- Holds a depth camera in front of a humanoid robot's chest, looking forward and 60° down at the next steps.
- Datum: the front edge of the trunk's top deck, on its upper face, in the middle.
- Deck: 8 mm thick, with four M4 threads, 8 to each side, 7 and 17 behind the edge.
- Camera: 124 x 29 x 26, 116 g, with its length fore and aft. The middle of its back lies 105 ahead and 42 below. It has four M4 threads, 8 to each side and 47.5 each way along its length.
- The chest cover's neckline passes below: its edge is 29 ahead and 28 below. Lower down the cover bulges to 47 ahead, at a fold 54 below.
- The neck, 40 in diameter, stands on the deck. Its front is 24 behind the edge.
- The picture mustn't shake as the robot walks. If a tether catches a fall, expect 9 g.
- Ten a year.

Strength is no issue: at 9 g the camera weighs 10 N. A steady picture asks for stiffness, so I use a deep web instead of a bent strip. It is milled from 6061 plate in one piece; no joint within it can work loose or spoil the angle.

The web is 6 mm thick and stands upright, so it is stiffest against nodding. It joins a foot on the deck to a flange at 30°, both 26 wide. The foot is 10 thick and runs 24 past the deck's edge, so the web starts with full depth. Four M4 x 16 hold it from above. The foot's rear end stops 1 mm short of the neck; if it ran the full 24 behind the edge, it would touch, with nothing left for tolerances or paint.

The flange is 6 thick and lies along the camera's back, with four M4 x 10 through it. At the chest end it stops 4 mm short of the camera, which leaves nearly 5 to the cover's bulge. The web's lower edge slopes down from the deck and passes the neckline with over 5 mm to spare. Further down it passes the cover's fold with 3 mm. That is why the bend in that edge lies 48 ahead of the datum and 38 below: at 42 ahead, only 0.6 mm would be left at the fold, and the cover could knock against the web and shake the picture.

The part in CadQuery (millimetres):

```python
"""Camera bracket. A web that reaches out over the neckline, between a foot on the top deck and a flange; the camera hangs under its face z = 0.

The part's origin is the middle of the camera's back, and -y looks to the front. The flange lies flat, so the foot is tilted by 30 degrees; the brief's datum is at (0, 69.9, 88.9).
The constants for deck, foot and camera count from the robot's own origin, where the deck is level and the datum is at (0, -38, 662)."""

import math
import cadquery as cq

CLEARANCE = 4.5  # M4
SIDE_TOP = 662
CAMERA, CAMERA_AT, CAMERA_TILT = (29, 124, 26), (-143, 620), 30
CAMERA_FOOT = (13, 10, -62, -15)  # half width, thickness, front, back, which stops 1 short of the neck

(wide, thick, front, back), half = CAMERA_FOOT, CAMERA[1] / 2
tilt = math.radians(CAMERA_TILT)


def seen(y, z):
    """A point (y, z) of the robot in the part's frame."""
    y, z = y - CAMERA_AT[0], z - CAMERA_AT[1]
    return (y * math.cos(tilt) - z * math.sin(tilt), y * math.sin(tilt) + z * math.cos(tilt))


bend = seen(-86, 624)  # the bend that keeps the web 3 from the chest cover's fold
heel = seen(-46, SIDE_TOP)
foot_end = [seen(back, SIDE_TOP), seen(back, SIDE_TOP + thick), seen(front, SIDE_TOP + thick)]
at_bend = cq.selectors.NearestToPointSelector((0, *bend))
at_heel = cq.selectors.NearestToPointSelector((0, *heel))

web = (
    cq.Workplane("YZ")
    .polyline([bend, heel, *foot_end, (-half, 6), (-half, 0), (half - 4, 0), (half - 4, 6)])
    .close()
    .extrude(3, both=True)
    .edges(at_bend + at_heel)
    .fillet(8)
)

# the foot takes in the web's slope as far as its front
slope = (SIDE_TOP - 624) / (-46 + 86)
foot = (
    cq.Workplane("YZ")
    .polyline([seen(front, 624 + (front + 86) * slope), heel, *foot_end])
    .close()
    .extrude(wide, both=True)
    .edges(at_heel)
    .fillet(8)
)

flange = (
    cq.Workplane("XY")
    .center(0, -2)
    .rect(2 * wide, 2 * half - 4)
    .extrude(6)
)

# Clearance holes
foot_top = cq.Plane(
    origin=(0, *seen(0, SIDE_TOP + thick)),
    xDir=(1, 0, 0),
    normal=(0, -math.sin(tilt), math.cos(tilt)),
)
bracket_holes = (
    cq.Workplane(foot_top)
    .pushPoints([(8, -31), (8, -21), (-8, -21), (-8, -31)])
    .circle(CLEARANCE / 2)
    .extrude(-thick)
)
camera_holes = (
    cq.Workplane("XY")
    .rarray(16, 95, 2, 2)
    .circle(CLEARANCE / 2)
    .extrude(6)
)

result = web.union(foot).union(flange).cut(bracket_holes).cut(camera_holes)
```
